Design the runner that carries a cabinet's floor between its front and rear base beams. Two cabinets stand side by side, each on four runners, and one piece should serve every place.

The beams are 100 mm high and their inner edges are 871 mm apart. A 15 mm floor plate lies on top, 100 mm above the floor. Take the middle of the length and the runner's outer face as datum. At the outer two of the four, M16 floor anchors come down through 18 mm holes in the plate, 360 mm either side of the middle and 33 mm in from the outer face. They are drilled and tightened from above. At a cabinet's free end a plinth cover has two M8 studs, 300 mm either side of the middle and 50 mm up, which need nuts on the inside.

The worst load is half of a 2,450 kg machine (estimated), 12 kN. Indoor use; 800 a year.

Eight runners in a product, all alike, call for a stock section and one drilling jig. I saw 100 x 50 x 6 mm channel to 871 mm, so it fills the space between the beams and reaches from floor to plate without packing.

The channel's web stands upright and takes the weight. Spread along the runner, 12,000 N / (6 x 871 mm²) is only 2.3 MPa. Its back faces outward, flat against the plinth cover, and the open side leaves room to put nuts on the cover's studs through two 9 mm holes.

Each anchor passes both flanges in 18 mm holes, 33 mm from the back. That leaves 18 mm to the web's inner face and 8 mm to the flange's tip, and a drill goes straight through from above. Inner runners don't use these holes, but one pattern saves a second part. The steel is mild, for welding, and is coated with the finished base.

The model, in build123d:

```python
"""Skid."""

from build123d import *

CLEAR = {4: 4.5, 5: 5.5, 6: 6.6, 8: 9, 10: 11, 12: 13.5, 16: 17.5, 24: 26}  # ISO 273 medium holes
SKID_H = 100
SKID_W = 50
SKID_T = 6
BASE_FRONT = -12
ANCHOR_D = 18
ANCHOR_X = 360
ANCHOR_IN = 33
PLINTH_STUDS = 600
FRAME_FRONT = -33
FRAME_DEPTH = 950
FRAME_BACK = FRAME_FRONT - FRAME_DEPTH
SKID_L = BASE_FRONT - FRAME_BACK - 2 * SKID_W
CUT = Mode.SUBTRACT
LOW = (Align.CENTER, Align.CENTER, Align.MIN)


def block(x0, x1, y0, y1, z0, z1, mode=Mode.ADD):
    with Locations((x0, y0, z0)):
        Box(x1 - x0, y1 - y0, z1 - z0, align=Align.MIN, mode=mode)


def bosses(points, d, z0, z1, plane=Plane.XY, mode=Mode.ADD):
    with Locations(*[plane.location * Pos(x, y, z0) for x, y in points]):
        Cylinder(d / 2, z1 - z0, align=LOW, mode=mode)


def holes(points, d, z0, z1, plane=Plane.XY):
    bosses(points, d, z0, z1, plane, CUT)


def skid_channel(length):
    """Rolled channel along x, its back on z = 0 and its lower flange on y = 0."""
    block(-length / 2, length / 2, 0, SKID_H, 0, SKID_W)
    block(-length / 2, length / 2, SKID_T, SKID_H - SKID_T, SKID_T, SKID_W, CUT)


with BuildPart() as skid:
    skid_channel(SKID_L)
    holes([(s * PLINTH_STUDS / 2, SKID_H / 2) for s in (-1, 1)], CLEAR[8], 0, SKID_T)
    holes([(s * ANCHOR_X, ANCHOR_IN) for s in (-1, 1)], ANCHOR_D, -SKID_H, 0, Plane.XZ)

result = skid.part
```
